Design the left leg of a dancing toy: it slides 3 mm up and down, 86 times a minute, and must never swing. The datum is a fixed 2 mm steel rod across the toy, with x outward from the shin's middle, y forward and z up. A greased nylon crank turns about an axis at z 14: a 9.2 mm cam, 1.5 mm off centre, from x -1.2 to 1.4, then a concentric 5 mm stub to x 4.1, ending in a 7 mm screw flange. The gearbox ends at x -1.3. The shin passes a 10.9 x 14.4 mm opening centred at y -9, z -7.3, and stands in a shoe socket of 10.15 x 13.15 mm, R3.55, at its floor, z -23.8; a 2.2 mm screw enters 5.3 mm from below. A switch plunger rests on the top at x 0.7, z 20.5 in mid stroke. A slap may bring 100 N; 50,000 a year.

Two upright slots, 2.2 mm wide on the rod and 5.2 on the stub, keep the leg straight. Each allows 4 mm of travel for the 3 mm stroke. The cam works between two level jaws, so its sideways motion never reaches the foot. The jaws are 6 mm long because the contact wanders 1.5 mm either way.

Acetal slides well on steel and nylon. The leg is moulded with one slide: plate, jaws and slots draw sideways, and the hollow shin opens downward. Its walls are 1.35 to 1.5 mm, round a webbed boss for the screw.

The lower jaw is 1.8 mm thick. Alone, it would see 100 × 1.2 / (6 × 1.8² / 6) = 37 MPa at the plate. A 1.5 mm rib props it from the shin and takes the load down. The upper jaw's flat top, at z 20.5, works the switch.

The model, in FreeCAD:

```python
"""Left leg, about the guide rod. It is drawn with x outward and mirrored at the end, so that outward is -x in the result."""

import math
import FreeCAD as App
import Part
from FreeCAD import Vector

DRAFT = 1
RIB_DRAFT = 0.5
SIDES = (-1, 1)
SCREW_D = 2.2
PILOT_D = 1.8
BOSS_D = 4.4
LEG_X, LEG_Y, LEG, LEG_Z, LEG_WALL = 17.8, -5, (10, 13, 3.5), (7.8, 27.1), 1.5
CRANK_Y, CRANK_Z, GUIDE_DROP = 4, 45.6, 14
PIN_D = 2
SLOT_PLAY = 0.2
THROW, LIFT_CAM_D, STUB_D = 1.5, 9.2, 5
YOKE_X = 16.7
PLATE_X = (19.3, 21.7)
SLOT_L, JAW = 2 * THROW + 0.8, (6, 1.8)  # straight length of the legs' upright slots; the jaws on the lift cam
LEG_TOP = (LIFT_CAM_D + SLOT_PLAY) / 2 + JAW[1]
FRAMES = {"X": lambda u, v, w: Vector(w, u, v), "Z": lambda u, v, w: Vector(u, v, w)}


def oblong(width, height, radius, at=(0, 0)):
    """The corner circles of a rounded rectangle."""
    du, dv = width / 2 - radius, height / 2 - radius
    return [(at[0] + su * du, at[1] + sv * dv, radius) for su, sv in ((-1, -1), (1, -1), (1, 1), (-1, 1))]


def slot(length, width, at=(0, 0)):
    """The end circles of an upright slot."""
    return [(at[0], at[1] + s * length / 2, width / 2) for s in SIDES]


def belt(circles, axis, level, inset=0):
    """The outline round circles (u, v, radius), which are listed anticlockwise."""
    def point(circle, angle):
        u, v, r = circle
        return FRAMES[axis](u + (r - inset) * math.cos(angle), v + (r - inset) * math.sin(angle), level)

    pairs = list(zip(circles, circles[1:] + circles[:1]))
    outward = [math.atan2(b[1] - a[1], b[0] - a[0]) - math.acos((a[2] - b[2]) / math.dist(a[:2], b[:2])) for a, b in pairs]
    edges = []
    for (a, b), this, following in zip(pairs, outward, outward[1:] + outward[:1]):
        middle = this + (following - this) % (2 * math.pi) / 2
        edges.append(Part.LineSegment(point(a, this), point(b, this)).toShape())
        edges.append(Part.Arc(point(b, this), point(b, middle), point(b, following)).toShape())
    return Part.Wire(edges)


def pull(circles, axis, start, end, draft=0):
    """Extrudes the outline round circles along an axis from start to end, narrowing by the draft."""
    outline = belt(circles, axis, start)
    if not draft:
        return Part.Face(outline).extrude(FRAMES[axis](0, 0, end - start))
    inset = abs(end - start) * math.tan(math.radians(draft))
    return Part.makeLoft([outline, belt(circles, axis, end, inset)], True, True)


GUIDE_Z = CRANK_Z - GUIDE_DROP
SHIN_AT, SHIN_Z = (0, LEG_Y - CRANK_Y), (LEG_Z[0] - GUIDE_Z, LEG_Z[1] - GUIDE_Z)

yoke, plate, face = (x - LEG_X for x in (YOKE_X, *PLATE_X))
bottom, top = SHIN_Z
jaw, shoulder = LEG_TOP - JAW[1] / 2, GUIDE_DROP + LEG_TOP - 2.9
rib = [(SHIN_AT[1] + 3, top - 0.5), (0.9 - JAW[0] / 2, GUIDE_DROP - jaw)]

part = pull(oblong(*LEG, SHIN_AT), "Z", bottom, top)
part = part.makeChamfer(0.3, [e for e in part.Edges if abs(e.CenterOfMass.z - bottom) < 1e-4])
part = part.makeFillet(1.2, [e for e in part.Edges if abs(e.CenterOfMass.z - top) < 1e-4])

# Plate, jaws, guide eye and rib
bodies = [pull([(SHIN_AT[1] - 1, top, 2), (0, -SLOT_L / 2, 2.45), (4.4, 4, 1.5), (2.4, shoulder, 3), (-2.4, shoulder, 3)], "X", plate, face, DRAFT)]
for s in SIDES:
    outline = oblong(*JAW, 0.6, (0, GUIDE_DROP + s * jaw))
    bodies.append(pull(outline, "X", yoke + 0.3, plate))
    bodies.append(pull(outline, "X", yoke + 0.3, yoke, 45))
bodies.append(pull(slot(SLOT_L, 4.9), "X", plate, yoke, DRAFT))
bodies.append(pull([(u, v, 1.5 / 2) for u, v in rib], "X", plate, yoke, DRAFT))
for body in bodies:
    part = part.fuse(body).removeSplitter()
part = part.cut(pull(slot(SLOT_L, STUB_D + SLOT_PLAY, (0, GUIDE_DROP)), "X", plate, face))
part = part.cut(pull(slot(SLOT_L, PIN_D + SLOT_PLAY), "X", yoke, face))

# The shin is hollow, with a webbed boss for the shoe's screw
slope = math.tan(math.radians(RIB_DRAFT))
height, depth = top - bottom, top - 2 - bottom
foot = Vector(*SHIN_AT, bottom)
hollow = pull(oblong(LEG[0] - 2 * LEG_WALL + 0.3, LEG[1] - 2 * LEG_WALL + 0.3, LEG[2] - LEG_WALL, SHIN_AT), "Z", bottom, top - 2, RIB_DRAFT)
boss = Part.makeCone(BOSS_D / 2, BOSS_D / 2 + height * slope, height, foot)
wide, narrow = 2.4 / 2, 2.4 / 2 - height * slope
corners = [(-narrow, bottom), (narrow, bottom), (wide, top), (-wide, top), (-narrow, bottom)]
web = Part.Face(Part.makePolygon([Vector(-LEG[0] / 2, SHIN_AT[1] + y, z) for y, z in corners])).extrude(Vector(LEG[0], 0, 0))
part = part.cut(hollow.cut(boss).cut(web))

# Hole for a tapping screw, with a lead-in
part = part.cut(Part.makeCone(PILOT_D / 2, PILOT_D / 2 - depth * slope, depth, foot))
lead_in = (SCREW_D + 0.1) / 2
part = part.cut(Part.makeCone(lead_in, lead_in - 0.35, 0.35, foot))

result = part.removeSplitter().mirror(Vector(0, 0, 0), Vector(1, 0, 0))
Part.show(result)
```
